In a low rack-mounted controller, a bought power supply sits on this plate, which fixes it to the steel floor. Positions in mm from the supply's centre; x runs along its length.
- Supply: base 99 x 82, weight 230 g, four M3 threads on 74 x 62. Screws may enter the base by 2 at most.
- Floor: flat, with four M4 studs on 114 x 62. Nothing may reach below the plate's underside.
- An M4 earth stud stands in the floor at 56 along x and 11.5 to one side, with a washer of 8 and a lead leaving sideways. It must stay reachable from above.
- Room: 130 x 85. Height is scarce, as the supply needs air above it.
- The supply passes part of its heat, about 7 W at full load, down into the floor.
- 60 plates are needed yearly.

The supply's short threads set the thickness. With 2.28 mm of plate, an M3 x 4 countersunk screw enters the base by 1.72 mm, inside the 2 mm limit. The head cone needs 1.65 mm, so it sinks fully and the plate lies flat on the floor.

Aluminium 5052 spreads the heat over the whole contact area and adds little weight. The plate is laser cut, drilled and countersunk, then tumbled to take off the burrs.

At 128 x 82 mm it is as wide as the supply and just long enough for the floor studs, which pass through 4.5 mm holes beyond the supply's ends. A notch 14 mm deep and 42 mm wide clears the earth stud, with 2 mm between its washer and the notch's inner edge. Both ends have the notch, so the plate fits either way round.

The model, in OpenSCAD:

```openscad
// Supply plate.

$fn = 96;

M3_CLEAR = 3.6;
M4_CLEAR = 4.5;
SINK_D = 6.3;
SUPPLY_HOLES = [74, 62];
PLATE_SIZE = [128, 82];
PLATE_T = 2.28;
PLATE_HOLES = [114, 62];
PLATE_NOTCH_L = 14;  // clears the rear earth stud and its lead; in both ends, so that the plate fits either way
PLATE_NOTCH_W = 42;
CORNER_R = 3;
eps = 0.01;

module at_corners(spacing) {
    for (x = [-1, 1], y = [-1, 1])
        translate([x * spacing[0] / 2, y * spacing[1] / 2])
            children();
}

module outline() {
    difference() {
        offset(r = CORNER_R) offset(delta = -CORNER_R)      // outer corners
            offset(r = -CORNER_R) offset(delta = CORNER_R)  // inner corners
                difference() {
                    square(PLATE_SIZE, center = true);
                    for (side = [-1, 1])
                        translate([side * PLATE_SIZE[0] / 2, 0])
                            square([2 * PLATE_NOTCH_L, PLATE_NOTCH_W], center = true);
                }
        at_corners(PLATE_HOLES)
            circle(d = M4_CLEAR);
    }
}

// Through hole with a 90 degree countersink in the underside
module countersunk_hole() {
    sink_depth = (SINK_D - M3_CLEAR) / 2;
    translate([0, 0, -eps]) {
        cylinder(h = PLATE_T + 2 * eps, d = M3_CLEAR);
        cylinder(h = sink_depth + eps, r1 = SINK_D / 2 + eps, r2 = M3_CLEAR / 2);
    }
}

module plate() {
    difference() {
        linear_extrude(PLATE_T)
            outline();
        at_corners(SUPPLY_HOLES)
            countersunk_hole();
    }
}

plate();
```
